Behind a toy robot's opaque face panel, one part has to carry lamp light to the surface as two eye rings and a smile. Measured from the middle of the face, with depth forward from the head's seam, a bulkhead ends at 24.5 mm with lamp windows 24 mm across at (±16.2, 8.6) and one of 22 × 10 at (0, -21); the panel's outer face is a 250 mm radius arc, curved in height, with its crest at 32, and has 23.1 mm holes at the eyes and a slot 2.3 wide along the arc through (-8, -18.5), (0, -23.5) and (8, -18.5). The panel's four 2 mm pins at (±26, 22) and (±26, -9) end at 25.75, its 4.9 mm screw posts pass at (±20, -19) and (0, 23), and a black disc about 18.2 mm across is cemented into each eye. It sees knocks from children indoors, and 100,000 are made yearly.

One moulding does all three lines, so they sit true to each other and there is one piece to fit. Translucent green PC colours the light of plain lamps and takes knocks where the lines reach the surface.

The base is a plate 60 × 56 mm and 1.2 thick. It covers every lamp window with about 2 mm to spare and lies between bulkhead and pins with 0.05 mm of play, so it needs no fastening. Three 5.3 mm holes let the panel's screw posts through.

From the plate rise two rings, 23 mm across and 2.2 wide, and the smile, also 2.2 wide. They end on the same 250 mm arc as the panel, so the face is flush. Their slight taper frees them from the cavity. The rings' 18.6 mm bores leave about 0.2 mm round the black discs for cement. The plate runs on under the discs and joins the rings.

CAD program (OpenSCAD, mm):

```openscad
// Face light.

$fn = 96;
eps = 0.01;

RIB = 1.2;
DRAFT = 1.0;
PIN_DRAFT = 0.6;
BOSS_D = 4.8;
HEAD_W = 78;
HEAD_FRONT = 32;
FACE_R = 250;
BULKHEAD = 24.5;
EYE_X = 16.2;
EYE_Y = 8.6;
EYE_D = 23;
LINE_W = 2.2;
EYES = [[EYE_X, EYE_Y], [-EYE_X, EYE_Y]];
SMILE = [[-8, -18.5], [0, -23.5], [8, -18.5]];
FACE_SCREWS = [[20, -19], [-20, -19], [0, 23]];
LIGHT_W = 60;
LIGHT_H = 56;
LIGHT_R = 6;

top = BULKHEAD + RIB;
line_h = HEAD_FRONT + 1 - top;

// The circle through the three points of the smile
smile_rise = SMILE[2].y - SMILE[1].y;
smile_r = (pow(SMILE[2].x, 2) + pow(smile_rise, 2)) / (2 * smile_rise);
smile_angle = atan2(SMILE[2].x, smile_r - smile_rise);

// The outline lies at the bottom and narrows toward the top.
module plate() {
    hull()
        for (x = [-1, 1], y = [-1, 1])
            translate([x * (LIGHT_W / 2 - LIGHT_R), y * (LIGHT_H / 2 - LIGHT_R), BULKHEAD])
                cylinder(h = RIB, r1 = LIGHT_R, r2 = LIGHT_R - RIB * tan(DRAFT));
}

// All that lies behind the curve of the face.
module face_curve() {
    arc = [for (i = [-24:24]) [FACE_R * sin(i / 2), HEAD_FRONT - FACE_R + FACE_R * cos(i / 2)]];
    rotate([90, 0, 90])
        linear_extrude(2 * HEAD_W, center = true)
            polygon(concat([[arc[0].x, -1]], arc, [[arc[48].x, -1]]));
}

// An arc with round ends, narrower toward the front.
module smile() {
    h = line_h + eps;
    r1 = LINE_W / 2;
    r2 = r1 - line_h * tan(PIN_DRAFT);
    translate([0, SMILE[1].y + smile_r, top - eps]) {
        rotate([0, 0, -90 - smile_angle])
            rotate_extrude(angle = 2 * smile_angle)
                polygon([[smile_r - r1, 0], [smile_r + r1, 0], [smile_r + r2, h], [smile_r - r2, h]]);
        for (side = [-1, 1])
            rotate([0, 0, -90 + side * smile_angle])
                translate([smile_r, 0, 0])
                    cylinder(h = h, r1 = r1, r2 = r2);
    }
}

module lines() {
    for (at = EYES)
        translate([at.x, at.y, top - eps])
            cylinder(h = line_h + eps, d1 = EYE_D, d2 = EYE_D - 0.16);
    smile();
}

// d across at its tip, and wider by its draft toward its root.
module post(h, d, draft = PIN_DRAFT) {
    cylinder(h = h, d1 = d, d2 = d + 2 * h * tan(draft));
}

difference() {
    union() {
        plate();
        intersection() {
            face_curve();
            lines();
        }
    }
    for (at = EYES)
        translate([at.x, at.y, top])
            post(line_h, EYE_D - 2 * LINE_W);
    for (at = FACE_SCREWS)
        translate([at.x, at.y, BULKHEAD - eps])
            cylinder(h = RIB + 2 * eps, d = BOSS_D + 0.5);
}
```
